The upper of two plates that clamp a quadcopter's four arms; it also carries the flight controller and GPS mast.

Requirements, from the plate's centre, x right and y forward:
- Arms at 45°, 135°, 225° and 315°. Each has four M2.5 screws: 56.6 mm out and ±12 across, 36.3 mm out and ±8 across.
- At full thrust each arm pushes inward with 38 N.
- The mast foot shares the four screws of the arm at 225°.
- The flight controller, 44.5 mm wide, sits on a foam pad centred at (1.5, −7). A 3.6 mm cable tie passes over it and under the plate at y = 2.
- Receiver leads rise past the front edge within x ±5, from y = 52 outward.
- Dry outdoor use, repeated dismantling, 5,000 a year.

The load is compression in the plate's own plane, with sixteen screws to locate, so a flat 2 mm FR4 plate is enough. The circuit-board supplier routes it without a tool, and it insulates the electronics above.

The outline is an octagon about 110 mm across. Its four short sides end 62 mm out on the arms, which leaves 4 mm of material beyond the outer screw holes. The four long sides are hollowed at 85 mm radius to 49 mm from the centre; straight sides at 55 mm would foul the rising receiver leads.

The tie passes through 10 mm wide slots centred 23.3 mm out. Their inner edges, 18.3 mm from centre, draw the tie in under the case. The same slots repeat on all four sides. Screw holes are 3 mm. A 30 mm hole opens the middle, and a 22 × 10 mm slot lies between the screws of each arm.

CAD program (FreeCAD, mm):

```python
"""Top plate."""

import math
import FreeCAD as App
import Part
from FreeCAD import Vector

PLATE_T = 2
TOP_SCREWS = [(56.6, 12), (56.6, -12), (36.3, 8), (36.3, -8)]  # along and across an arm
SCREW_HOLE = 3  # for M2.5
TOP_CORNER, TOP_HOLLOW_R, TOP_CORNER_R, TOP_BORE = (55.4, 32.6), 85, 2, 30
TOP_SLOTS = [(23.3, 32, 10), (40, 30, 6)]  # distance from the centre, length, width
TOP_ARM_SLOT = (44, 22, 10)
TOP_SPARE_HOLE = (32.5, 3.5)

Z = Vector(0, 0, 1)


def top_plate_blank():
    x, y = TOP_CORNER
    corners = [Vector(*p) for p in [(x, y), (y, x), (-y, x), (-x, y), (-x, -y), (-y, -x), (y, -x), (x, -y)]]
    m = x + math.sqrt(TOP_HOLLOW_R ** 2 - y ** 2) - TOP_HOLLOW_R  # from the centre to a hollow side
    middles = [Vector(0, m), Vector(-m, 0), Vector(0, -m), Vector(m, 0)]
    edges = []
    for i, middle in enumerate(middles):
        a, b, c = corners[2 * i], corners[2 * i + 1], corners[(2 * i + 2) % 8]
        edges.append(Part.LineSegment(a, b).toShape())
        edges.append(Part.Arc(b, middle, c).toShape())
    blank = Part.Face(Part.Wire(edges)).extrude(Z * PLATE_T)
    upright = [e for e in blank.Edges if e.BoundBox.ZLength > PLATE_T / 2]
    return blank.makeFillet(TOP_CORNER_R, upright)


def slot(length, width):
    """A slot along x, centred on the origin."""
    r = width / 2
    c = length / 2 - r
    edges = [
        Part.LineSegment(Vector(-c, -r), Vector(c, -r)).toShape(),
        Part.Arc(Vector(c, -r), Vector(c + r, 0), Vector(c, r)).toShape(),
        Part.LineSegment(Vector(c, r), Vector(-c, r)).toShape(),
        Part.Arc(Vector(-c, r), Vector(-c - r, 0), Vector(-c, -r)).toShape(),
    ]
    return Part.Face(Part.Wire(edges)).extrude(Z * PLATE_T)


def four(shape, start=0):
    """Four copies around the centre of the plate."""
    return [shape.rotated(Vector(0, 0, 0), Z, start + 90 * i) for i in range(4)]


cuts = [Part.makeCylinder(TOP_BORE / 2, PLATE_T)]
for distance, length, width in TOP_SLOTS:
    across = slot(length, width).rotated(Vector(0, 0, 0), Z, 90)
    cuts += four(across.translated(Vector(distance, 0, 0)))
cuts += four(slot(*TOP_ARM_SLOT[1:]).translated(Vector(TOP_ARM_SLOT[0], 0, 0)), 45)
cuts += four(Part.makeCylinder(TOP_SPARE_HOLE[1] / 2, PLATE_T, Vector(TOP_SPARE_HOLE[0], 0, 0)))
for along, across in TOP_SCREWS:
    cuts += four(Part.makeCylinder(SCREW_HOLE / 2, PLATE_T, Vector(along, across, 0)), 45)

result = top_plate_blank().cut(cuts)
Part.show(result)
```
